Roof of the water tank in a robot vacuum's bin, 100,000 a year. Datum: robot's centre and floor; x across, y back, z up, mm.

The smoky ABS tub's rim is at z 48 and runs from (±72.9, 32.3) by (±95.7, 57.2) and (±111.7, 112) straight back to the robot's skin; close it watertight. Four dry shafts, 11 × 6, end there at (±46, 143.5) and (±78.5, 62). Stay below z 70 and inside the rear wall, radius 157.5 there. The dust space (y 34 to 121, x ±71.5 in front, narrowing to ±60 at the back) opens to a lid with its underside at z 51. The lid hinges on 2 mm pins at y 35.5, z 64, and is 123.6 wide there; its catch may pull up to 10 N. A 16 mm filler plug goes at (86, 88).

The latch fills x ±14.5, y 135.5 to 157, z 53.7 to 66.8, and moves down 3.5. Its legs (x ±4 to ±6.2, y 143 to 153.5) reach z 39.8. Below them the tub's finger recess (x ±27, from y 145 back) rises to z 34. A 6 mm spring under the latch, 17.5 long as fitted, pushes 2.7 N. A cover rests at z 67 on screws at (±21, 141); a slot in it guides the latch's top.

The tub is smoky ABS, so this is too: like welds to like, and the owner sees the water. It is one moulding, a 2 mm plate with everything standing on it. Tongues 1.5 mm deep drop into the four dry shafts and place the plate for the weld.

The dust mouth is cut as wide as leaves a rim for the lid's seal. Two hinge lugs, 4 mm thick, stand just outside the lid, and 1.5 mm more plate lies under them, since the lid is levered there. Side pins in the mould form their holes.

The latch needs a long guide, or it would jam when pressed off-centre. A well sinks to z 36.2 inside the tank, closed at the bottom so no water enters. It guides the legs, stops them just past the 3.5 mm stroke and seats the spring round a post.

Walls round the latch and two screw bosses carry the cover at z 67. A rear wall finishes the bin flush with the robot's skin.

CAD program (CadQuery, mm):

```python
"""Tank top."""

import math
import cadquery as cq

DRAFT = 0.6
PILOT = {2.9: 2.3, 2.2: 1.75, 2: 1.6}  # cored holes for the thread-forming screws
FOOT_R, FOOT_Z = 160, 21
SHOULDER_R, SHOULDER_Z = 157.3, 73.2
BIN_HALF = ((73, 32), (96, 57), (112, 112), (112, 170))
BIN_Z = 16
TANK_Z = (48, 50)
BIN_TOP = 70
DUST_MOUTH = ((55, 40), (65, 53), (56, 120))
HINGE_Y = 35.5
HINGE_Z = 64
HINGE_X = (62.2, 66.2)
PLUG_AT, PLUG_D = (86, 88), 16
LATCH_W = 29
LATCH_Y = (135.5, 139.5, 143, 157)
LATCH_LEGS, LATCH_LEG_END, LATCH_WELL_Z = (4, 6.2), 153.5, 36.2  # with the cover's slot they guide it over 29
LATCH_SPRING_AT = (0, (LATCH_Y[2] + LATCH_LEG_END) / 2)
LATCH_SCREW, LATCH_COVER_Z = (21, 141), (67, 69.5)
MOP_HOOKS = ((46, 145), (78.5, 63.5))  # middle and rear face of the sprung and the plain hooks


def tan(angle):
    return math.tan(math.radians(angle))


def skin_r(z):
    """Radius of the leaning outer wall at a height."""
    return FOOT_R - (FOOT_R - SHOULDER_R) * (z - FOOT_Z) / (SHOULDER_Z - FOOT_Z)


def both(*points):
    return [(side * x, y) for side in (1, -1) for x, y in points]


def whole(half):
    """A symmetric outline from its left half."""
    return [*half, *[(-x, y) for x, y in half[::-1]]]


def block(xs, ys, z0, z1, grow=0, draft=0):
    """A rectangular block, drawn in by the draft from z0 to z1; grow moves its edge outward."""
    return (
        cq.Workplane("XY", origin=(sum(xs) / 2, sum(ys) / 2, z0))
        .rect(xs[1] - xs[0] + 2 * grow, ys[1] - ys[0] + 2 * grow)
        .extrude(z1 - z0, taper=draft)
    )


def posts(spots, d, z0, z1, draft=DRAFT):
    """Round posts, d across at z0, drawn in by the draft on their way up to z1."""
    post = cq.Solid.makeCone(d / 2, d / 2 - (z1 - z0) * tan(draft), z1 - z0, cq.Vector(0, 0, z0))
    return cq.Workplane("XY").pushPoints(spots).eachpoint(lambda loc: post.moved(loc))


def turned(profile):
    """A profile of (radius, z) turned about the upright axis."""
    return cq.Workplane("XZ").polyline(profile).close().revolve(360, (0, 0, 0), (0, 1, 0))


def bores(spots, d, mouth, floor, draft=0.55):
    """Upright cored holes with a lead-in of 0.3 at the mouth."""
    lead = mouth - 0.3
    profile = [(0, mouth), (d / 2 + 0.3, mouth), (d / 2, lead), (d / 2 - (lead - floor) * tan(draft), floor), (0, floor)]
    bore = turned(profile).val()
    return cq.Workplane("XY").pushPoints(spots).eachpoint(lambda loc: bore.moved(loc))


low, high = TANK_Z
half, seat = LATCH_W / 2 + 0.3, LATCH_COVER_Z[0]

top = block((-120, 120), (20, 170), low, high)

# rear fascia
top = top.union(
    turned([(skin_r(BIN_TOP) - 2, low), (165, low), (165, BIN_TOP), (skin_r(BIN_TOP) - 1.7, BIN_TOP)])
)

# latch housing
rise = (seat - low) * tan(DRAFT)
top = top.union(block((-half, half), (LATCH_Y[0] - 0.15, 165), low, seat, grow=1.8 + rise, draft=DRAFT))
top = top.union(posts(both(LATCH_SCREW), 4.8 + 2 * rise, low, seat))

bin_inside = (
    cq.Workplane("XY", origin=(0, 0, low))
    .polyline(whole(BIN_HALF))
    .close()
    .offset2D(-2)
    .offset2D(2 - (low - BIN_Z) * tan(DRAFT))
    .extrude(BIN_TOP - low, taper=DRAFT)
)
skin = turned([(0, low), (skin_r(low), low), (skin_r(BIN_TOP), BIN_TOP), (0, BIN_TOP)])
top = top.intersect(bin_inside).intersect(skin)

top = top.cut(
    block((-half, half), (LATCH_Y[0] - 0.05, 170), BIN_TOP, high, grow=(BIN_TOP - high) * tan(DRAFT), draft=DRAFT)
)
top = top.cut(block((-25.3, 25.3), (150, 170), seat, BIN_TOP))

# guides the latch's legs and seats its spring
well = (-LATCH_LEGS[1], LATCH_LEGS[1]), (LATCH_Y[2], LATCH_LEG_END)
top = top.union(block(*well, low, LATCH_WELL_Z - 1.5, grow=1.9, draft=DRAFT))
top = top.cut(block(*well, high, LATCH_WELL_Z, grow=0.3, draft=DRAFT))
top = top.union(posts([LATCH_SPRING_AT], 4.4, LATCH_WELL_Z, LATCH_WELL_Z + 8, 3))

# hinge lug
eye_r, root_r = 3, 4.8
root_y, root_z = HINGE_Y + 1.6, low - 5
aim = math.atan2(root_z - HINGE_Z, root_y - HINGE_Y)
spread = math.acos((eye_r - root_r) / math.hypot(root_y - HINGE_Y, root_z - HINGE_Z))


def eye(angle):
    return (HINGE_Y + eye_r * math.cos(angle), HINGE_Z + eye_r * math.sin(angle))


def root(angle):
    return (root_y + root_r * math.cos(angle), root_z + root_r * math.sin(angle))


lug = (
    cq.Workplane("YZ", origin=(60, 0, 0))
    .moveTo(*root(aim + spread))
    .lineTo(*eye(aim + spread))
    .threePointArc(eye(aim + math.pi), eye(aim - spread))
    .lineTo(*root(aim - spread))
    .close()
    .extrude(10)
    .intersect(
        block(HINGE_X, (20, 50), low + 1, BIN_TOP, grow=(HINGE_Z + 3 - low - 1) * tan(DRAFT), draft=DRAFT)
    )
)
top = top.union(lug).union(lug.mirror("YZ"))
top = top.cut(cq.Workplane("YZ", origin=(-70, HINGE_Y, HINGE_Z)).circle(1.97 / 2).extrude(140))

# stiffen the plate under the lugs
stiffener = (
    cq.Workplane("XY", origin=(0, 0, low - 1.5))
    .polyline([(50, 34.5), (71, 34.5), (66, 72), (60, 72)])
    .close()
    .extrude(1.5)
)
top = top.union(stiffener).union(stiffener.mirror("YZ"))

dust_mouth = (
    cq.Workplane("XY", origin=(0, 0, low - 1.5))
    .polyline(whole(DUST_MOUTH))
    .close()
    .extrude(high - low + 1.5)
    .edges("|Z")
    .fillet(3)
)
top = top.cut(dust_mouth)
top = top.cut(cq.Workplane("XY", origin=(*PLUG_AT, low)).circle(PLUG_D / 2).extrude(high - low))
top = top.cut(bores(both(LATCH_SCREW), PILOT[2.2], seat, high + 1))

# tongues that locate it for the weld
for x, y in both(*MOP_HOOKS):
    top = top.union(block((x - 5.5, x + 5.5), (y - 4.5, y + 1.6), low, low - 1.5, grow=-0.15))

result = top
```
